Two thin ABS half shells form the lower body of a robot. Below its rear doorway each one needs a rib that ties the shell's foot to a flat deck; that makes 400 ribs a year, and one shape should serve left and right. Seen from above, the shell's inner face is a rounded square (superellipse, exponent about 2.6) of 245 mm half width, taken 6 mm above the deck. It flares outward by about 30 degrees from the vertical toward the deck. The rib may use the rear quarter, from the side to the rear seam. The deck has M4 threads at 128, 160 and at 160, 128 mm from the robot's axis (sideways, rearward), reached from above through the doorway. The load is the shell's own weight and knocks from outside.

The rib is bonded to an ABS shell, so ABS sheet is the natural choice: the same adhesive suits both, and they expand alike. A 6 mm sheet gives a wide enough edge to glue. Its outline is milled, not laser-cut: under a laser, ABS melts and chars at the edge and gives off toxic fumes, hydrogen cyanide among them.

A square edge would touch the flared shell only along a line. The outer edge is therefore bevelled by 30 degrees on the mill, which makes the underside 3.5 mm wider than the top and lets the whole edge bond.

The rib itself is a strip 12 mm wide over 84 degrees of the corner. Two tongues, 18 mm wide, reach in from it to the deck's threads. The four inside corners at their roots are drawn sharp; a 6 mm cutter leaves a 3 mm radius in them, which is in nothing's way and makes a crack from a knock less likely. Their holes are 5 mm for M4 screws, which takes up the spread of a formed shell.

The two threads mirror each other about the corner's diagonal, and so does the rib. Turned by 90 degrees, the same piece fits the other shell.

The part in build123d (millimetres):

```python
"""Foot rib."""

import math
from bisect import bisect
from build123d import *

PLATE = 4.76
WALL, RIB, BOND = 3, 6, 0.15  # formed shells, their bonded ribs and the glue line
CLEAR = {3: 3.4, 4: 4.5, 5: 5.5, 6: 6.6}
BASE_POST = 120
CHASSIS_TOP = 71
MAIN_Z = CHASSIS_TOP + BASE_POST
MAIN_TOP = MAIN_Z + PLATE
LOWER_ROWS = [(170, 265, 265, 265, 2.65), (191, 254, 254, 254, 2.65), (220, 238, 238, 238, 2.58), (250, 221, 221, 221, 2.48),
              (280, 209, 209, 209, 2.38), (310, 202, 202, 202, 2.32), (360, 199, 199, 200, 2.3), (450, 197, 197, 198, 2.3),
              (560, 196, 196, 196, 2.3), (760, 194, 194, 194, 2.3)]
RIB_W = 12
FOOT_SCREW, FOOT_BEVEL, FOOT_TURNS = (128, 160), 30, (93, 177)  # a rib, bevelled to the flare, holds each lower shell under the doorway


def steps(a, b, count):
    return [a + (b - a) * k / count for k in range(count + 1)]


def blend(rows, z):
    """The row at z, on smooth curves that pass through the given rows and never overshoot them."""
    k = min(max(bisect([r[0] for r in rows], z) - 1, 0), len(rows) - 2)
    h = rows[k + 1][0] - rows[k][0]
    t = (z - rows[k][0]) / h

    def slope(j, i):
        p, q = ((rows[m + 1][i] - rows[m][i]) / (rows[m + 1][0] - rows[m][0]) for m in (max(j - 1, 0), min(j, len(rows) - 2)))
        return 2 * p * q / (p + q) if p * q > 0 else 0

    return [(1 + 2 * t) * (1 - t) ** 2 * rows[k][i] + t * (1 - t) ** 2 * h * slope(k, i)
            + t * t * (3 - 2 * t) * rows[k + 1][i] + t * t * (t - 1) * h * slope(k + 1, i) for i in range(1, len(rows[0]))]


def oval(a, front, rear, n, turn):
    """A point of a rounded square, turn degrees from the front toward +x."""
    s, c = math.sin(math.radians(turn)), -math.cos(math.radians(turn))
    r = (abs(s / a) ** n + abs(c / (front if c < 0 else rear)) ** n) ** (-1 / n)
    return r * s, r * c


def skin_at(rows, z, turn, inset=0.0):
    """A point of the skin at height z, or of the surface that lies inset under it."""
    at = lambda h, t: Vector(*oval(*blend(rows, h), t), h)
    point, h = at(z, turn), z
    for _ in range(3 if inset else 0):
        normal = (at(h, turn + 0.05) - at(h, turn - 0.05)).cross(at(h + 0.05, turn) - at(h - 0.05, turn)).normalized()
        h = z + inset * normal.Z
        point = at(h, turn) - normal * inset
    return point


def skin_plane(rows, z, turn):
    """The upright plane that touches the skin there; its z points outward."""
    along = skin_at(rows, z, turn + 0.05) - skin_at(rows, z, turn - 0.05)
    return Plane(skin_at(rows, z, turn), x_dir=along, z_dir=along.cross(Vector(0, 0, 1)))


def curve(points, closed=False):
    return Edge.make_spline(points, periodic=closed, parameters=list(range(len(points) + closed)))


def holes(points, d, z=0):
    """Through holes along z in the piece that is being built."""
    for point in points:
        add(Pos(point[0], point[1], z) * Solid.make_cylinder(d / 2, 2000, Plane.XY.offset(-1000)), mode=Mode.SUBTRACT)


FOOT_AT = [(side * x, y) for side in (1, -1) for x, y in (FOOT_SCREW, FOOT_SCREW[::-1])]


def foot_edge(out):
    """The line that lies out beyond the foot rib's upper edge."""
    z = MAIN_TOP + RIB
    return [skin_at(LOWER_ROWS, z, t, WALL + BOND) + skin_plane(LOWER_ROWS, z, t).z_dir * out - Vector(0, 0, z) for t in steps(*FOOT_TURNS, 14)]


inner = foot_edge(-RIB_W)
with BuildPart() as rib:
    for z in (0, RIB):
        outer = foot_edge((RIB - z) * math.tan(math.radians(FOOT_BEVEL)))
        with BuildSketch(Plane.XY.offset(z)):
            add(Face(Wire([curve(outer), Edge.make_line(outer[-1], inner[-1]), curve(inner[::-1]), Edge.make_line(inner[0], outer[0])])))
    loft(ruled=True)
    with BuildSketch():
        for x, y in FOOT_AT[:2]:
            SlotCenterPoint((x * 1.115, y * 1.115), (x, y), 18)
    extrude(amount=RIB)
    holes(FOOT_AT[:2], CLEAR[4] + 0.5)

result = rib.part
```
